This side plate joins the two cross channels of a switchgear frame and holds the bearing at one end of a three-pole switch shaft. Measured from the shaft axis, the upper channel's underside is 442 mm above and centred 70 mm behind, the lower channel's front face is 235 mm behind and centred 150 mm below, and each offers a flat 53 mm wide; the bearing has a spigot 34 mm across and 4.76 mm deep, with M8 bolts 40 mm above and below the axis. The shaft is one piece, too long to thread in endwise, so its 25 mm journals must enter from the front of the finished frame; it turns 80° at each throw, the channels pass fault forces to the cabinet through brackets that may be welded in 3 mm off, of which the one under the upper channel ends 1.1 mm from the plate's outer face as drawn, and 2,000 plates a year are needed, some for fuse frames without a shaft.

The plate holds the shaft in line with contacts that hang from both channels, so one flat profile that fixes all three positions is the simplest answer. It is laser-cut from 4.76 mm S235, which matches the bearing's spigot and welds to the channels. It is painted with the frame, with the bearing's hole plugged, since 0.1 mm of paint on its wall would use up the spigot's play.

Its top edge is 53 mm long, and its rear edge starts at the bottom of the lower channel's flat, so each weld can run the whole length of its flat. The upper weld goes on the plate's inner face, since a bead outside could foul the bracket. As drawn, a bracket 3 mm off would even reach 1.9 mm into the plate, so the bracket's leg must be cut 3 mm shorter, which leaves 1.1 mm at worst.

The shaft decides the middle. A slot 26 mm high runs in from the front edge to a 34.2 mm hole. The journal passes along the slot, then the bearing slides over it into the hole. The spigot is wider than the slot, so the shaft can't come back out. Two 9 mm holes take the bearing's bolts.

The plate is 197 mm deep at the shaft, where the slot cuts into it, and tapers toward the top. Fuse frames leave the slot empty, which saves a second profile.

The model, in CadQuery:

```python
"""Frame plate. y counts rearward from the middle of the cabinet, z upward from its underside; the shaft's axis is at SHAFT_Y, SHAFT_Z."""

import cadquery as cq

PLATE = 4.76
CHANNEL_W = 72
UPPER_Y, UPPER_Z = -330, 1062  # face of the upper channel
LOWER_Y, LOWER_Z = -165, 470  # face of the lower channel
SHAFT_Y = -400
SHAFT_Z = 620
JOURNAL_D = 25
BEARING_D = 34
BEARING_BOLTS = 80
CLEARANCE = {4: 4.5, 6: 6.6, 8: 9, 10: 11, 12: 14, 16: 17.5}  # holes for bolts


def outline(*corners):
    """A plate of corners (y, z), or (y, z, radius) where they are rounded."""
    plate = (
        cq.Workplane("YZ")
        .polyline([corner[:2] for corner in corners])
        .close()
        .extrude(PLATE / 2, both=True)
    )
    for y, z, radius in (corner for corner in corners if len(corner) == 3):
        plate = plate.edges(cq.selectors.NearestToPointSelector((0, y, z))).fillet(radius)
    return plate


def side_plate(*rear_edge):
    """Joins the two channels. The shaft's journal goes in through the slot, and the bearing after it."""
    half, front = CHANNEL_W / 2 - 2 * PLATE, SHAFT_Y - 32
    plate = outline(
        (LOWER_Y, LOWER_Z - half),
        *rear_edge,
        (UPPER_Y + half, UPPER_Z),
        (UPPER_Y - half, UPPER_Z),
        (front, SHAFT_Z + 70, 20),
        (front, SHAFT_Z - 62, 20),
        (LOWER_Y - 55, LOWER_Z - half, 20),
    )
    shaft = cq.Workplane("YZ", origin=(0, SHAFT_Y, SHAFT_Z))
    bearing = shaft.circle((BEARING_D + 0.2) / 2).extrude(PLATE, both=True)
    slot = (
        shaft.moveTo((front - SHAFT_Y) / 2, 0)
        .rect(SHAFT_Y - front, JOURNAL_D + 1)
        .extrude(PLATE, both=True)
    )
    bolts = (
        shaft.pushPoints([(0, s * BEARING_BOLTS / 2) for s in (-1, 1)])
        .circle(CLEARANCE[8] / 2)
        .extrude(PLATE, both=True)
    )
    return plate.cut(bearing).cut(slot).cut(bolts)


result = side_plate((LOWER_Y, SHAFT_Z - 70, 20), (UPPER_Y + 25, SHAFT_Z + 70, 40))
```
